At the top of its stroke, a robot's 16 mm tool shaft is stopped by a 30 mm steel collar that runs up against this buffer on the tail of the spline nut. The tail is a plain 32 mm cylinder that turns with the shaft; measured down from its end, the collar comes to 15 mm in normal work and should be met 2 mm later, while a fixed cover round it all is 38.5 mm wide inside and has its floor at 15 mm, with a 34 mm hole. The drive can push with 420 N, some grease is about, there is no room for screws, and 1,000 are used a year.

The buffer has to hold itself on a smooth cylinder, so I make it a rubber cap with a skirt. The skirt's bore is 31 mm, stretched over the 32 mm tail for 6 mm, with a chamfer at its mouth to start it. The cap turns with nut and shaft, so the collar never rubs on it when the tool rolls.

NBR stands the grease. At 90 Shore A it is hard enough for the push: 420 N on about 270 mm² of flat end face is 1.5 MPa.

The pad is 13 mm long, which meets the collar 2 mm past its working end. It is 30 mm across, like the collar that meets it. An 18 mm bore clears the shaft. The skirt's wall is 2.4 mm, which leaves the stretched cap just under 1 mm inside the cover.

It is pressed in a simple mould that parts at the skirt's end, and the pad tapers slightly to leave it.

CAD program (FreeCAD, mm):

```python
"""Stop cap. The buffer that the lower collar meets; it turns with the quill. Z runs away from the nut's tail, over which the skirt is stretched."""

import math
import FreeCAD as App
import Part
from FreeCAD import Vector

NUT_TAIL = 32
COLLAR_D = 30
STOP_L, STOP_SKIRT, STOP_WALL, STOP_STRETCH = 13, 6, 2.4, 1  # the rubber cap on the spline nut's tail
PULLEY_BORE = 17


def outline(points, radii):
    """A polygon with rounded corners, as a face."""
    edges, ends = [], []
    for k, r in enumerate(radii):
        a, p, b = points[k - 1], points[k], points[(k + 1) % len(points)]
        u, v = (a - p).normalize(), (b - p).normalize()
        half = math.acos(max(min(u.dot(v), 1), -1)) / 2
        reach = r / math.tan(half)
        mid = p + (u + v).normalize() * (r / math.sin(half) - r) if r else None
        ends.append((p + u * reach, mid, p + v * reach))
    for k, (a, mid, b) in enumerate(ends):
        if mid is not None:
            edges.append(Part.Arc(a, mid, b).toShape())
        edges.append(Part.LineSegment(b, ends[(k + 1) % len(ends)][0]).toShape())
    return Part.Face(Part.Wire(edges))


bore, grip, pad = PULLEY_BORE / 2 + 0.5, (NUT_TAIL - STOP_STRETCH) / 2, COLLAR_D / 2
side = [(bore, 0), (grip, 0), (grip, 1 - STOP_SKIRT), (grip + 1, -STOP_SKIRT), (grip + STOP_WALL, -STOP_SKIRT), (grip + STOP_WALL, STOP_WALL), (pad, STOP_WALL), (pad - 0.2, STOP_L), (bore + 0.2, STOP_L)]
profile = outline([Vector(x, 0, z) for x, z in side], [0.5, 0.5, 0, 0, 0, 1, 1, 1, 1])
cap = profile.revolve(Vector(0, 0, 0), Vector(0, 0, 1), 360)

result = cap
Part.show(result)
```
